Each flipper of the robot is two side plates with a chain wheel at either end. Design the piece that ties the plates together on their centre line and takes the push of the chain tensioners.

Use the root wheel's axis as the datum: u toward the tip, w across from the middle between the plates. The plates' inner faces are at w = ±30, with holes for countersunk M4 screws at u = 102, 135 and 168. Two M5 jack screws push back toward the root with their heads, 8 mm across flats, at u = 206, w = ±25. Together they take up to 1,000 N. Both wheels are 6 mm thick and run at w = 0; their teeth leave only u = 81 to 180.7 free there. Other bars run above and below, 39 mm from the centre line. Mud and gravel get in. We build four flippers a year.

The jack screws push at a point where the tip wheel already fills the middle. So the piece is a bar with two horns: the bar ends at u = 180, just before the teeth, and the horns run on beside the wheel, along the plates, to u = 206.

All of that is one flat outline, laser-cut from 8 mm aluminium 6061. The bar is 90 mm long and 60 mm wide, which sets the plates' distance. Each horn is 10 mm wide, so 500 N presses it with only 6 MPa. The inner corners at the horns' roots have a 4 mm radius.

Three M4 threads in each long edge take the plates' screws. In 8 mm plate they leave 2 mm of metal on both sides. A window of 72 x 30 mm saves about 46 g a flipper and lets gravel fall through. The 15 mm left beside it is deep enough for the blind threads.

CAD program (CadQuery, mm):

```python
"""Middle spacer. Here u counts from the bar's middle, which lies 135 mm from the root wheel's axis."""

import math
import cadquery as cq

PITCH = {4: 0.7}  # ISO metric coarse
PLATE_GAP = 60
SPACER_U = 135
SPACER_T = 8
MIDDLE_SCREWS = (-33, 0, 33)
MIDDLE_L = 90
SLIDER_T = 10
HORN_U = 206


def drill_point(d):
    return d / 2 / math.tan(math.radians(59))


def tapped(size, top, depth):
    """A cutter for a blind tapped hole, down along -y from y = top."""
    d = size - PITCH[size]
    end = top - depth - 2 * PITCH[size]
    return (
        cq.Workplane("XY")
        .polyline([
            (0, top),
            (size / 2, top),
            (size / 2, top - depth),
            (d / 2, top - depth),
            (d / 2, end),
            (0, end - drill_point(d)),
        ])
        .close()
        .revolve(360, (0, 0, 0), (0, 1, 0))
    )


# A bar between the plates, with horns that run on along both plates
horn_y = (PLATE_GAP - SLIDER_T) / 2
horns = (
    cq.Workplane("XY")
    .pushPoints([(0, -horn_y), (0, horn_y)])
    .box(HORN_U - SPACER_U, SLIDER_T, SPACER_T, centered=(False, True, True))
)
inner_corners = cq.selectors.BoxSelector(
    (MIDDLE_L / 2 - 1, -PLATE_GAP / 2 + 1, -1),
    (MIDDLE_L / 2 + 1, PLATE_GAP / 2 - 1, 1),
)
bar = (
    cq.Workplane("XY")
    .box(MIDDLE_L, PLATE_GAP, SPACER_T)
    .union(horns)
    .edges("|Z")
    .edges(inner_corners)
    .fillet(4)
)

window = cq.Workplane("XY").box(72, 30, SPACER_T).edges("|Z").fillet(5)
bar = bar.cut(window)

screw_hole = tapped(4, PLATE_GAP / 2, 9.5)
for u in MIDDLE_SCREWS:
    bar = bar.cut(screw_hole.translate((u, 0, 0)))
    bar = bar.cut(screw_hole.mirror("XZ").translate((u, 0, 0)))

result = bar
```
